Middle section of a robot's tool head, 78 mm across, between a base and the tool plate. Heights run from the joint's seam.

The base offers a 75.4 mm recess with its floor at 13 mm and its rim at 14.5. A translucent ring, 3.6 mm high with a 75.2 mm bore, rests on the rim; it lights up and seals when squeezed to 3 mm. Its lamps sit inside, on a board at 13 mm.

The plate lands at 34.5 mm with a 61.95 mm pilot, 1.5 high. Eight M3 screws on a 70 mm circle, from 22.5°, clamp plate and base together. A 3 mm dowel clocks each neighbour: 30° below, 0° above.

At 26 mm up, two push buttons (90° and 180°) and a socket (270°) need M12 × 1 threads; their flanges are 13.6 mm wide. Twist: 28 N m. 1,000 a year.

It is a thick ring, so I turn it from 6061 tube and anodise it. The bore is 62 mm, which fits the plate's pilot and leaves an 8 mm wall. That wall holds the long M3 screws' clearance holes and the side threads.

The lower end is a 75.35 mm spigot from 13 to 17.5 mm. It centres in the base and carries the light ring. The step out to 78 mm stands 3 mm above the base's rim, so the ring is squeezed by 0.6 mm once metal meets metal.

The spigot would hide the lamps. Eight windows, each 12 mm wide, are milled through it between the screws, and let the light out to the ring.

Buttons and socket get flat seats, 14 mm wide and cut back to 37.5 mm from the axis. They give the flanges a flat to seal on, and still leave 6.5 mm of wall for the thread.

The model, in CadQuery:

```python
"""Tool body."""

import math
import cadquery as cq

CLEAR = {2.5: 2.9, 3: 3.4, 4: 4.5, 5: 5.5, 6: 6.6}
SLIP = 0.05
DOWEL_L = 8
DOWEL_TIGHT = 2.98
DOWEL_FREE = 3.02
REAM_STOCK, REAM_ROOM = 0.2, 1
EIGHT = [22.5 + 45 * k for k in range(8)]  # angles of the M3 screws
BETWEEN = [45 * k for k in range(8)]
ROOM = 0.5
HEAD_D = 78
LIGHT_Z = 14.5
LIGHT_H = 3
PLATE_Z = 34.5
RIM_PCD = 70
BUTTON_Z = 26
BUTTON_D = 14
BUTTON_X = 37.5
BUTTONS = (90, 180)
TOOL_SOCKET = 270
HEAD_PILOT = 75.4
HEAD_BORE = 62
HEAD_FLOOR = 13
LIGHT_SLOT = 12
BODY_DOWEL, PLATE_DOWEL, PLATE_DOWEL_H = 30, 0, 2.5  # angles of the dowels that clock body and plate to the last axis
CHAMFER = 0.3


def on_circle(r, angle, z=0.0):
    return (r * math.cos(math.radians(angle)), r * math.sin(math.radians(angle)), z)


def face_at(origin, normal, x_dir=(1, 0, 0)):
    return cq.Workplane(cq.Plane(origin, x_dir, normal))


def reamed(body, face, d, depth):
    """A dowel hole into a face, with room for the reamer below it."""
    return body.copyWorkplane(face).cboreHole(round(d) - REAM_STOCK, d, depth, depth + REAM_ROOM)


def tool_body_section():
    pilot = (HEAD_PILOT - SLIP) / 2
    return [
        (HEAD_BORE / 2, HEAD_FLOOR),
        (pilot - CHAMFER, HEAD_FLOOR),
        (pilot, HEAD_FLOOR + CHAMFER),
        (pilot, LIGHT_Z + LIGHT_H),
        (HEAD_D / 2, LIGHT_Z + LIGHT_H),
        (HEAD_D / 2, PLATE_Z),
        (HEAD_BORE / 2 + CHAMFER, PLATE_Z),
        (HEAD_BORE / 2, PLATE_Z - CHAMFER),
    ]


body = cq.Workplane("XZ").polyline(tool_body_section()).close().revolve(360, (0, 0, 0), (0, 1, 0))

# windows from the lamps to the light ring
windows = (
    cq.Workplane("XY", origin=(0, 0, HEAD_FLOOR))
    .polarArray(RIM_PCD / 2, 0, 360, len(BETWEEN))
    .rect(12, LIGHT_SLOT)
    .extrude(LIGHT_Z + LIGHT_H - HEAD_FLOOR)
)
body = body.cut(windows)

body = (
    body.copyWorkplane(cq.Workplane("XY", origin=(0, 0, PLATE_Z)))
    .pushPoints([on_circle(RIM_PCD / 2, a) for a in EIGHT])
    .hole(CLEAR[3])
)

under_body = face_at(on_circle(RIM_PCD / 2, BODY_DOWEL, HEAD_FLOOR), (0, 0, -1))
under_plate = face_at(on_circle(RIM_PCD / 2, PLATE_DOWEL, PLATE_Z), (0, 0, 1))
body = reamed(body, under_body, DOWEL_FREE, DOWEL_L / 2 + ROOM)
body = reamed(body, under_plate, DOWEL_TIGHT, DOWEL_L - PLATE_DOWEL_H)

for angle in (*BUTTONS, TOOL_SOCKET):
    barrel = face_at(on_circle(HEAD_D / 2, angle, BUTTON_Z), on_circle(1, angle), (0, 0, 1))
    seat = HEAD_D / 2 - BUTTON_X
    body = body.copyWorkplane(barrel).cboreHole(12, BUTTON_D, seat, seat + 10)

result = body
```
